- Backbone of a snake robot's head. Datum: steering axis at the servo's mid-height; x forward, y right, z up.
- Steering servo: 40.2 mm wide, back at x 51.1, flanges z ±20, case screws x 25 and 47, y ±17.3; 9.1 N m peak.
- The next link's fork, 17 mm radius, swings 65° each way.
- Tilt servo: axis across at x 56, z 71; body down to z 33; flanges y ±14.75; screws x 41 and 71, z 41 and 58.
- Hub board: 36 × 57 mm, underside z 35; screws x 29, y ±25.3.
- Two 5 mm cables turn back to x −19, y 54, z 38, heading 60° inward and 12° up.
- Controller: screws x 56.5 and 84.5, y −2, z −20.
- Floor sensor: 12 × 42 mm, x 36, facing down; screws y ±17.3.
- Side boxes: faces y ±29; screws (x 88, z −8), (x 37, z 16). Left face also takes a computer: screws (x 71, z −17.5), (x 48, z 40.5).
- Skid: knocks arrive at x 96, y ±25.
- 2 a year.

So many seats at odd heights suit one printed ABS piece, made on its floor, with supports only under the cable saddle and guide and in the sensor's recess.

Knocks set the layout. The side walls are 7 mm thick, from y 22 to 29, and run forward to x 96, so the skid pushes straight along them.

The steering servo slides into a channel with 0.3 mm play each side. Its four case screws come up through a 9 mm floor on brass sleeves, which spares the plastic their preload. Behind x 18.5 the floor is cut away, so the fork's 17 mm end can swing.

The controller lies in a bay ahead of the servo. Above it, four posts 5 mm thick grip the tilt servo's flanges. The side walls drop to z 35 at the rear and become the hub board's rails. From the right one an arm, haunched and with a gusset at its root, carries the cable guide.

CAD program (build123d, mm):

```python
"""Head frame. Here x runs to the rear, against the brief's x; the origin, y and z are the brief's."""

import math
from types import SimpleNamespace
from build123d import *

LINK = 90.5  # from one joint axis to the next
PLAY = 0.3  # round a bought part in a printed pocket
LEAD = 0.5  # lead-in chamfer
LAYER = 0.2  # of the printed pieces
CLEAR = {2: 2.4, 2.2: 2.6, 2.5: 2.9, 2.9: 3.4, 3: 3.4}  # clearance holes
HEAD_ROOM = {2: 4.4, 2.2: 4.8, 2.5: 5.1, 2.9: 6.2, 3: 6.2}  # counterbores
PILOT = {2.2: 1.8, 2.9: 2.4}  # for thread-forming screws
TIE_T = 1
TIE_LOCK = (4.6, 3.5)
TIE_SLOT = (3.2, 1.4)
BOARD_T = 1.6
JOINT = SimpleNamespace(width=40.2, nose=14, tail=51.1, half=23, flange=20, cover=27, corner=6, heel=2, disc=28, face=26,
                        circle=22, screw=2.5, pitch=0.45, pilot=10, shaft=12, hole_x=(-25, -47), hole_y=17.3, plug=(-43, -29))
SMALL = SimpleNamespace(width=35.6, nose=12.5, tail=38.1, half=17.75, flange=14.75, cover=22.4, corner=5, heel=4, disc=22, face=20.75,
                        circle=16, screw=2, pitch=0.4, pilot=8, shaft=9, hole_x=(-13, -30), hole_y=15, plug=(-28, -15))
FLANGE_SCREW = 2.5
FLANGE_GRIP = 4
FLANGE_HEAD = (6, 0.5, 1.5)
LIMITER_D = 4
PLUG_RECESS = (2, 11, 5)  # from and to above the back flange, and depth
CHEEK_T = 3
CHEEK_IN = JOINT.face
CHEEK_OUT = CHEEK_IN + CHEEK_T
SOCKET = JOINT.width / 2 + PLAY
SOCKET_START = LINK - JOINT.tail
SOCKET_END = 72
FRAME_SIDE = CHEEK_IN - 0.7  # what passes between the cheeks of the next link
YAW_WALL_END = 77
RAIL_IN = 22
RAIL_TOP = 35
PLUG_WINDOW = (16, 9, 5)  # in both walls, for the yaw servo's 12.4 x 4.9 plugs: width, height, and the gable over it
SENSOR_X, SENSOR_SIZE, SENSOR_DEPTH = 54.5, (12, 42), 3.6
HUB_SIZE = (36, 57)
HUB_X = 73
HUB_SCREWS = [(-11.5, -25.3), (-11.5, 25.3)]
HUB_SOCKETS = {"battery": (-11, -1.6), "ahead": (-1, -27), "behind": (-1, 27), "left pitch": (-1, -6.8), "right pitch": (-1, 6.8),
               "left yaw": (14.8, -20), "right yaw": (14.8, 20), "wheel": (9.2, 20), "controller": (9.2, -21.5), "spare": (9.2, -9.8)}
TRUNK_PLUG = (12.6, 18, 7.4)
TRUNK_PEG = (3, 4.6)
TRUNK = 5
TRUNK_Z = BOARD_T + TRUNK_PLUG[2] / 2
SADDLE_Y, SADDLE_TIE, SADDLE_Z = (42, 47), 44, (-4, TRUNK_Z - TRUNK / 2)  # the trunk is tied on a saddle beyond each plug's stroke; from the hub
TRUNK_BEND, TRUNK_TURN, TRUNK_RISE = 20, 150, 12  # its fixed bends' radius, how far it turns behind the right saddle, and its slope beyond
GUIDE_L, GUIDE_T = 10, 3.5  # the seats at both ends of the trunk's free arch
HAUNCH_H, HAUNCH_L, KNEE_BACK = 4, 12, 1.5  # under the root of the guide's arm; its knee stands back from the frame's end
GUIDE_Z = 3
CONTROLLER_HOLE = 14
HEAD_FRONT, HEAD_TOP, HEAD_ROUND = -96, 48, 6.5
HEAD_WALL_X, HEAD_WALL_TOP, HEAD_BAY = -90, 41, (-88, -53)
HEAD_SLOT, HEAD_SLOT_AT = (3, 8), (0, 24)  # in the front wall
HEAD_STEP = -36.5  # the side walls drop to the hub's rails here
HEAD_CONTROLLER_AT = (-70.5, -2)
SENSOR_LEAD_Y = 10.5
HEAD_PASSAGE = (-81, 6, 10)  # x, z and diameter of the way between the boxes
BOX_SCREWS = [(-88, -8), (-37, 16)]
COMPUTER_HOLE = (11.5, 29)
HEAD_COMPUTER_AT = (-59.5, 11.5)
TILT_AT, TILT_POST, TILT_POST_TOP = (-56, 71), 5, 62
DOWN = (Align.CENTER, Align.CENTER, Align.MAX)
CUT = Mode.SUBTRACT
X, Y, Z = Vector(1, 0, 0), Vector(0, 1, 0), Vector(0, 0, 1)
SIDES = (-1, 1)


def block(xs, ys, zs, mode=Mode.ADD):
    """A box between two values of each coordinate."""
    with Locations((sum(xs) / 2, sum(ys) / 2, sum(zs) / 2)):
        Box(abs(xs[1] - xs[0]), abs(ys[1] - ys[0]), abs(zs[1] - zs[0]), mode=mode)


def about(half, centre=0):
    return centre - half, centre + half


def holes(points, out, d, depth, lead=0):
    """Holes that enter a face which looks along out, with a lead-in."""
    with Locations(*[Plane(p, z_dir=out) for p in points]):
        Cylinder(d / 2, depth, align=DOWN, mode=CUT)
        if lead:
            Cone(d / 2, d / 2 + lead, lead, align=DOWN, mode=CUT)


def counterbored(points, out, d, room, sunk, depth, bridged):
    """bridged: a slot and a square, one layer each, let the counterbore's floor print overhead."""
    holes(points, out, d, depth)
    holes(points, out, room, sunk)
    if bridged:
        with Locations(*[Plane(p, z_dir=out).offset(-sunk) for p in points]):
            Box(math.sqrt(room ** 2 - d ** 2) - 0.1, d + 0.1, LAYER, align=DOWN, mode=CUT)
            Box(d + 0.1, d + 0.1, 2 * LAYER, align=DOWN, mode=CUT)


def screw_holes(points, out, size, sunk, depth, bridged=False):
    """Clearance holes with a counterbore for the head."""
    counterbored(points, out, CLEAR[size], HEAD_ROOM[size], sunk, depth, bridged)


def case_screw_holes(points, out, depth):
    """For a servo's case screws: the seat of the sleeve, and room for the flanged head."""
    counterbored(points, out, LIMITER_D, FLANGE_HEAD[0] + LEAD, depth - FLANGE_GRIP, depth, True)


def mouth(centre, out, lengthwise, length, width):
    """The lead-in of a rectangular pocket."""
    face = Plane(centre, x_dir=lengthwise, z_dir=out)
    rims = [face.offset(-LEAD) * Wire.make_rect(length, width), face * Wire.make_rect(length + 2 * LEAD, width + 2 * LEAD)]
    add(Solid.make_loft(rims, ruled=True), mode=CUT)


def outline(points, plane=Plane.XY):
    return plane * Face(Wire.make_polygon(points))


def across(points, ys, mode=Mode.ADD):
    """An outline in x and z, extruded between two values of y."""
    extrude(outline(points, Plane.XZ.offset(-ys[0])), amount=ys[1] - ys[0], dir=Y, mode=mode)


def along(points, xs, mode=Mode.ADD):
    """An outline in y and z, extruded between two values of x."""
    extrude(outline(points, Plane.YZ.offset(min(xs))), amount=abs(xs[1] - xs[0]), dir=X, mode=mode)


def upright(points, zs, mode=Mode.ADD):
    """An outline in x and y, extruded between two values of z."""
    extrude(outline(points, Plane.XY.offset(zs[0])), amount=zs[1] - zs[0], dir=Z, mode=mode)


def at_z(points, z):
    return [(x, y, z) for x, y in points]


def at_y(points, y):
    return [(x, y, z) for x, z in points]


def flange_holes(servo, axis_x=0, way=1):
    return [(axis_x + way * x, s * servo.hole_y) for x in servo.hole_x for s in SIDES]


CONTROLLER_SCREWS = [(0, s * CONTROLLER_HOLE) for s in SIDES]
COMPUTER_SCREWS = [(s * COMPUTER_HOLE[0], s * COMPUTER_HOLE[1]) for s in SIDES]
SENSOR_SCREWS = [(0, s * JOINT.hole_y) for s in SIDES]
TURN_AT = (HUB_SOCKETS["behind"][0] + TRUNK_BEND, SADDLE_TIE, GUIDE_Z)
GUIDE = Pos(TURN_AT) * Rot(0, 0, 90 - TRUNK_TURN) * Pos(0, TRUNK_BEND, 0) * Rot(0, -TRUNK_RISE, 0)


def shifted(points, by, turn=False):
    """Hole patterns about a centre; turn: a quarter turn."""
    return [(by[0] - y, by[1] + x) if turn else (by[0] + x, by[1] + y) for x, y in points]


def trunk_seat(frame):
    """The trunk's two cables lie on it side by side, along x of frame; a tie passes down both sides and under it."""
    top, low, band, side = -TRUNK / 2, -TRUNK / 2 - GUIDE_T, about(TIE_SLOT[0] / 2), TRUNK + TIE_SLOT[1]
    with BuildPart(mode=Mode.PRIVATE) as seat:
        block(about(GUIDE_L / 2), about(TRUNK), (low, top))
        fillet(seat.edges().filter_by(Axis.Y).group_by(Axis.Z)[-1] + seat.edges().filter_by(Axis.Z), 2)
    with Locations(frame):
        block(about(GUIDE_L), about(TRUNK), (low, TRUNK), CUT)
        block(about(GUIDE_L), about(TRUNK + TIE_LOCK[1] + PLAY), (top, TRUNK), CUT)
        block(band, about(side), (low - TIE_SLOT[1], top), CUT)
        add(seat.part)


def yaw_servo_bed(axis_x, saddles):
    """Channel for a yaw servo, with the sensor's recess under it, and over it the hub's seat and the trunk's saddles."""
    shift = axis_x - LINK
    start, end, walls, hub_x = SOCKET_START + shift, SOCKET_END + shift, YAW_WALL_END + shift, HUB_X + shift
    block((start, walls), about(SOCKET), (-JOINT.flange, RAIL_TOP), CUT)
    block((hub_x - HUB_SIZE[0] / 2, walls), about(RAIL_IN), (FRAME_SIDE, RAIL_TOP), CUT)
    block((end, walls), about(SOCKET), (-CHEEK_OUT, 0), CUT)
    block((start, end), about(JOINT.cover / 2 + PLAY), (-JOINT.half - PLAY, 0), CUT)
    mouth((walls, 0, 0), X, Y, 2 * SOCKET, 2 * RAIL_TOP)
    case_screw_holes(at_z(flange_holes(JOINT, axis_x), -CHEEK_OUT), -Z, CHEEK_OUT - JOINT.flange)
    window, sill = axis_x + JOINT.plug[0], PLUG_RECESS[0] - JOINT.flange
    width, height, gable = PLUG_WINDOW
    across(shifted([(0, 0), (width, 0), (width, height), (width - gable, height + gable), (gable, height + gable), (0, height)], (window, sill)), about(CHEEK_OUT), CUT)
    sensor_x, roof = SENSOR_X + shift, SENSOR_DEPTH - CHEEK_OUT
    block(about(SENSOR_SIZE[0] / 2 + PLAY, sensor_x), about(SENSOR_SIZE[1] / 2 + PLAY), (-CHEEK_OUT, roof), CUT)
    holes(at_z(shifted(SENSOR_SCREWS, (sensor_x, 0)), roof), -Z, PILOT[2.2], -roof - JOINT.flange)
    holes(at_z(shifted(HUB_SCREWS, (hub_x, 0)), RAIL_TOP), Z, PILOT[2.2], 7, PLAY)
    (x, y), (inner, outer), (low, top) = HUB_SOCKETS["behind"], SADDLE_Y, (RAIL_TOP + z for z in SADDLE_Z)
    block(about(TRUNK_PEG[0], hub_x + x), about(y - TRUNK_PEG[1] + TRUNK_PEG[0]), (RAIL_TOP - TRUNK_PEG[0], RAIL_TOP), CUT)  # for the sockets' pegs
    lip = SADDLE_TIE + TIE_SLOT[0] / 2
    saddle = [(CHEEK_OUT, CHEEK_IN), (CHEEK_OUT + low - CHEEK_IN, low), (lip, low), (lip, low - TIE_T), (outer, low - TIE_T), (outer, top - LEAD),
              (outer - LEAD, top), (inner, top), (inner, RAIL_TOP), (CHEEK_OUT, RAIL_TOP)]
    for s in saddles:
        along([(s * u, z) for u, z in saddle], about(TRUNK, hub_x + x))
    # an arm from the right saddle carries the guide that sends the trunk inward, away from the next right tyre
    guide, root = Pos(hub_x, 0, RAIL_TOP) * GUIDE, hub_x + x + TRUNK
    tips = [(guide * Pos(s * (GUIDE_L / 2 - LEAD), 2 - TRUNK, -TRUNK)).position for s in SIDES]
    haunch, front, beyond = low - HAUNCH_H, hub_x + x - TRUNK, guide.position + (X + Y) * GUIDE_L
    block((front, root), (CHEEK_OUT, inner), (haunch, low))
    along([(CHEEK_OUT, haunch + CHEEK_OUT - inner), (inner, haunch), (CHEEK_OUT, haunch)], (front, root - KNEE_BACK))  # a knee to the wall
    upright([(root, CHEEK_OUT), (root + TRUNK, CHEEK_OUT), *[(p.X, p.Y) for p in tips[::-1]], (root, inner)], (haunch, top))
    upright([(root, RAIL_IN), (root + TRUNK, CHEEK_OUT), (root, CHEEK_OUT)], (haunch, RAIL_TOP))  # a gusset to the rail, under the hub
    across([(root, haunch), (root + HAUNCH_L, low), (beyond.X, low), (beyond.X, haunch)], (RAIL_IN, beyond.Y), CUT)  # the next link swings under the arm
    across([(root, RAIL_TOP), (root + top - RAIL_TOP, top), (root, top)], (CHEEK_OUT, outer), CUT)  # clears the plug's side
    trunk_seat(guide)


rear, foot = YAW_WALL_END - LINK, TILT_AT[1] - SMALL.tail - PLAY
with BuildPart() as frame:
    across([(HEAD_FRONT, -CHEEK_OUT), (rear, -CHEEK_OUT), (rear, RAIL_TOP), (HEAD_STEP, RAIL_TOP), (HEAD_STEP, HEAD_TOP), (HEAD_FRONT, HEAD_TOP)], about(CHEEK_OUT))
    block((HEAD_WALL_X, rear), about(RAIL_IN), (HEAD_WALL_TOP, HEAD_TOP), CUT)
    block((HEAD_FRONT, HEAD_WALL_X), about(RAIL_IN), (-JOINT.flange, HEAD_TOP), CUT)
    fillet(frame.edges().filter_by(Axis.X).group_by(Axis.Z)[-1].filter_by(lambda e: abs(e.center().Y) < CHEEK_IN), HEAD_ROUND)
    block((HEAD_BAY[0], rear), about(RAIL_IN), (foot, HEAD_TOP), CUT)
    block(HEAD_BAY, about(RAIL_IN), (-JOINT.flange, foot), CUT)  # bay for the controller
    block((HEAD_WALL_X, HEAD_BAY[0]), *[about(size / 2, at) for size, at in zip(HEAD_SLOT, HEAD_SLOT_AT)], CUT)
    yaw_servo_bed(0, [1])
    # four posts for the tilt servo
    seat = SMALL.flange + TILT_POST
    post = [(SMALL.flange, foot), (RAIL_IN, foot - 8), (RAIL_IN + 1, foot - 8), (RAIL_IN + 1, HEAD_TOP), (seat, HEAD_TOP + 5),
            (seat, TILT_POST_TOP), (SMALL.flange + LEAD, TILT_POST_TOP), (SMALL.flange, TILT_POST_TOP - LEAD)]
    for side in SIDES:
        for s in SIDES:
            xs = (TILT_AT[0] + s * (SMALL.cover / 2 + PLAY), TILT_AT[0] + s * (SMALL.hole_y + 4))
            along([(side * y, z) for y, z in post], xs)
        screw_holes(at_y(shifted(flange_holes(SMALL), TILT_AT, True), side * CHEEK_OUT), side * Y, FLANGE_SCREW, CHEEK_OUT - seat, CHEEK_OUT - SMALL.flange)
    holes(at_z(shifted(CONTROLLER_SCREWS, HEAD_CONTROLLER_AT, True), -JOINT.flange), Z, PILOT[2.2], 7, PLAY)
    holes([(HEAD_PASSAGE[0], CHEEK_OUT, HEAD_PASSAGE[1])], Y, HEAD_PASSAGE[2], 2 * CHEEK_OUT)
    # the floor sensor's lead runs forward in a groove and up into the bay
    block((HEAD_BAY[1], SENSOR_X - LINK), about(2, SENSOR_LEAD_Y), (-CHEEK_OUT, SENSOR_DEPTH - CHEEK_OUT), CUT)
    block((HEAD_BAY[1] - 4, HEAD_BAY[1] + 3), about(2, SENSOR_LEAD_Y), (-CHEEK_OUT, -JOINT.flange), CUT)
    holes(at_y(shifted(COMPUTER_SCREWS, HEAD_COMPUTER_AT), -CHEEK_OUT), -Y, PILOT[2.2], 6, PLAY)
    for s in SIDES:
        holes(at_y(BOX_SCREWS, s * CHEEK_OUT), s * Y, PILOT[2.9], CHEEK_OUT - RAIL_IN, PLAY)

result = frame.part
```
